- Catches what is spilt through a latch slot in an instrument's deck, and leads it to a hose, away from live parts.
- Datum: centre of the lid loop in the slot; z from the lowest edge of the latch hook.
- Slot above: 11 × 30 mm. With the latch at rest, the hook's tail hangs up to 16 mm outboard at one slot, and up to 16 mm inboard at the other.
- Bracket: a vertical sheet 15 mm in front of the datum. It ends 20 mm inboard of it. Two 3.4 mm holes, 24.5 mm inboard, at z −7.3 and −16.3.
- Hose: 9 mm outside, 6 mm bore, running straight down, 19 mm outboard.
- Free room: 55 mm outboard, 75 mm downward, nothing above z −1.
- Water and ethanol at room temperature; no load but the liquid.
- One at each side of the machine, 600 a year; one shape for both is wanted.

Left and right can share one shape if the cup works turned by half a circle. So its fixing lug is 30 mm wide, 15 mm to each side of the middle, and the screw holes run right through it. Either face can lie on the bracket.

The cup is 50 × 46 × 20 mm with 1.8 mm walls. Its mouth reaches 17 mm inboard and 29 mm outboard, which covers the slot and the hook's tail with the latch locked. The body starts 1 mm past the bracket's end, and only the lug overlaps the sheet.

Inside, the floor falls at about 7° to the drain, so little liquid stays. The hose is glued into a 9.1 mm socket, 6 mm deep, from below. A cone above it narrows to the hose's 6 mm bore.

I print it in PETG, which stands water and ethanol at room temperature. The underside is flat for the print bed, and 600 a year don't repay a mould. The 2.3 mm holes take 2.9 mm self-tapping screws.

The model, in OpenSCAD:

```openscad
// Drip cup. Origin: middle of the underside, 6 mm outboard of the lid loop's
// centre and 21.8 mm below the hook's lowest edge; x points outboard.

$fn = 96;

STRIKER_Y = -180;
BRACKET_Y = -195;
CUP = [50, 46, 20];
CUP_WALL = 1.8;
CUP_LUG = 11;
DRAIN_X = 13;
DRAIN = [9, 6];
CUP_SCREWS = [[-30.5, 5.5], [-30.5, 14.5]];

length = CUP[0];
width = CUP[1];
high = CUP[2];
eps = 0.01;

module rounded_rectangle(x, y, r) {
    offset(r = r)
        square([x - 2 * r, y - 2 * r], center = true);
}

module body() {
    linear_extrude(high) {
        rounded_rectangle(length, width, 5);
        translate([-length / 2, 0])
            square([2 * CUP_LUG, 2 * (STRIKER_Y - BRACKET_Y)], center = true);
    }
}

// The floor falls to the drain, with a socket below it.
module cavity() {
    intersection() {
        translate([0, 0, -1])
            linear_extrude(high + 2)
                rounded_rectangle(length - 2 * CUP_WALL, width - 2 * CUP_WALL, 5 - CUP_WALL);
        translate([DRAIN_X, 0, 0])
            rotate_extrude()
                polygon([
                    [0, -eps],
                    [DRAIN[0] / 2 + 0.05, -eps],
                    [DRAIN[0] / 2 + 0.05, 6],
                    [DRAIN[1] / 2, 7.5],
                    [DRAIN[1] / 2, 8],
                    [length, 14],
                    [length, high + eps],
                    [0, high + eps]
                ]);
    }
}

difference() {
    body();
    cavity();
    for (at = CUP_SCREWS)
        translate([at[0], 0, at[1]])
            rotate([90, 0, 0])
                cylinder(r = 1.15, h = 2 * (STRIKER_Y - BRACKET_Y + eps), center = true);
}
```
